Please design the level plate that closes the robot's chassis and carries everything above. Datum: centre line, x right, y rear. 2,000 a year, indoors.

From below:
- six posts, M6, at (±112, ±180) and (±122, −92)
- four wheel guides with 9 mm spigots at (±140, ±40), each pushing up with up to 100 N
- battery tray, M4, at x ±104, y −140, −35 and 70

From above:
- four frame feet, M5 pairs at x ±146, y ±86 and ±104; up to 300 N on one foot
- side rails, M4, at (±226.5, ±9)
- lidar bracket, M4, at x ±52, y 150 and 186
- circuit board, M3, at (±50, ±35)
- light ring, M4 standoffs on a 223 radius, at 0° and ±58° from front and from rear

Cables need 30 mm ways at (±60, 108) and (±130, −140), and 12 mm bushes at (120, 11) and (−120, −11). Provide for tying them. The skin starts at radius 242.

Everything mates from straight above or below, so a flat disc will do: 3 mm S235, laser cut and zinc plated. Radius 235 leaves 12 mm outside the centres of the light ring's standoffs and 7 mm to the skin.

The worst foot is a rear one, between a guide 55 mm away and a post 92 mm away. Taken as a strip 60 mm wide, 300 N bends it with 10.3 N m, which is 115 N/mm² and well below yield.

Three millimetres holds enough M3 thread for the board. M4 and M5 would get only about four turns, so those holes are sized for pressed-in nuts, and the light ring's for pressed-in standoffs. The four guide holes are reamed to 9 mm, because a guide that shifts here leans and binds its slider. The two bush seats are reamed as well.

Pairs of 6.6 mm holes 14 mm apart leave bridges for cable ties.

The part in build123d (millimetres):

```python
"""Deck."""

import math
from build123d import *

SIDES = (1, -1)
CLEAR = {3: 3.4, 4: 4.5, 5: 5.5, 6: 6.6}  # ISO 273 clearance holes
SHEET, PLATE = 2, 3  # folded and flat steel
CLINCH = {3: 4.2, 4: 5.4, 5: 6.4}  # holes for self-clinching nuts, wherever a sheet is thinner than its screw
CLINCH_POST = (7.1, 6)
LUG_R = 223
TOP_LUGS = (-58, 0, 58)
RAIL_X = 209.5
RAIL_T = 8
RAIL_HOLE = 17
SEAM_SCREW_Y = 9
BASE_R = 235
DECK_Z = 214
DECK_TOP = DECK_Z + PLATE
POST_X = 112
POST_Y = 180
DECK_POSTS = [(s * x, y) for x, y in ((POST_X, POST_Y), (POST_X, -POST_Y), (122, -92)) for s in SIDES]
BOWDEN_Y = 11
GUIDE_X = 140
GUIDE_PITCH = 80
GUIDES = [(s * GUIDE_X, t * GUIDE_PITCH / 2) for s in SIDES for t in SIDES]
GUIDE_SPIGOT = (9, 2.5)
CRADLE_SCREWS = [(s * 104, y) for y in (-140, -35, 70) for s in SIDES]
TIE_HOLE, TIE_PITCH = 6.6, 14  # a pair of holes leaves a bridge for a cable tie
DECK_TIES = [(14, -85), (-14, -85)]
LIGHT_TIES = [(-180, 56), (-122, 56), (-180, -56), (-122, -56)]
DROP_TIE = (44, -85)
GROMMET_HOLE = 30
DECK_GROMMETS = [(-60, 108), (60, 108), (130, -140), (-130, -140)]
BOWDEN_BUSHES = [(s * 120, s * BOWDEN_Y) for s in SIDES]
UPRIGHT_X = 130
UPRIGHT_Y = 95
UPRIGHT_HOLES = (14, 18)
LIDAR_Y = 168
LIDAR_FEET = (104, 36)
PIVOT_BUSH = (10, 12, 7, 18)
BOARD_EDGE = 5
STANDOFF_L = 8
CONTROL_BOARD, CONTROL_BOARD_AT = (110, 80), Pos(0, 0, DECK_TOP + STANDOFF_L)
HALVES = [Rot(0, 0, 0), Rot(0, 0, 180)]  # right and left, or front and rear


def around(r, angle):
    """A place in plan, by its angle from the front (-y) toward +x."""
    return r * math.sin(math.radians(angle)), -r * math.cos(math.radians(angle))


def grid(size, *centres):
    """The four corners of a hole pattern about each centre."""
    return [(x + s * size[0] / 2, y + t * size[1] / 2) for x, y in centres or [(0, 0)] for t in SIDES for s in SIDES]


def bridges(along_y=(), along_x=()):
    return TIE_HOLE, [(x + s * dx, y + s * dy) for places, dx, dy in ((along_y, TIE_PITCH / 2, 0), (along_x, 0, TIE_PITCH / 2)) for x, y in places for s in SIDES]


def board_holes(size):
    return grid([v - 2 * BOARD_EDGE for v in size])


def board_places(size, at):
    return [at * Pos(x, y) for x, y in board_holes(size)]


def plan(*places):
    return [(p.position.X, p.position.Y) for p in places]


def holes(*groups):
    """A sketch of round holes; each group is a diameter and its places."""
    with BuildSketch() as sketch:
        for d, places in groups:
            with Locations(*places):
                Circle(d / 2)
    return sketch.sketch


TOP_LUG_SCREWS = [around(LUG_R, a + half) for half in (0, 180) for a in TOP_LUGS]
UPRIGHTS_AT = [half * Pos(UPRIGHT_X, s * UPRIGHT_Y, DECK_TOP) for half in HALVES for s in SIDES]
UPRIGHT_SCREWS, SHELF_SCREWS = [plan(*[at * Pos(x, s * UPRIGHT_HOLES[1] / 2) for at in UPRIGHTS_AT for s in SIDES]) for x in (SHEET + UPRIGHT_HOLES[0], -UPRIGHT_HOLES[0])]
RAIL_SCREWS, STAY_SCREWS = [grid((2 * x, 2 * SEAM_SCREW_Y)) for x in (RAIL_X + RAIL_HOLE, RAIL_X - RAIL_T - RAIL_HOLE)]  # the deck takes only the rail screws
LIDAR_FOOT_SCREWS = grid(LIDAR_FEET, (0, LIDAR_Y))
DECK_NUTS = RAIL_SCREWS + LIDAR_FOOT_SCREWS

with BuildPart() as deck:
    with BuildSketch():
        Circle(BASE_R)
        add(holes((CLEAR[6], DECK_POSTS), (GUIDE_SPIGOT[0], GUIDES), (GROMMET_HOLE, DECK_GROMMETS), (PIVOT_BUSH[1], BOWDEN_BUSHES), (CLINCH[5], UPRIGHT_SCREWS),
                  (CLINCH[4], DECK_NUTS + CRADLE_SCREWS), (CLINCH_POST[0], TOP_LUG_SCREWS), bridges([*DECK_TIES, DROP_TIE], LIGHT_TIES),
                  (3, plan(*board_places(CONTROL_BOARD, CONTROL_BOARD_AT)))), mode=Mode.SUBTRACT)
    extrude(amount=PLATE)

result = deck.part
```
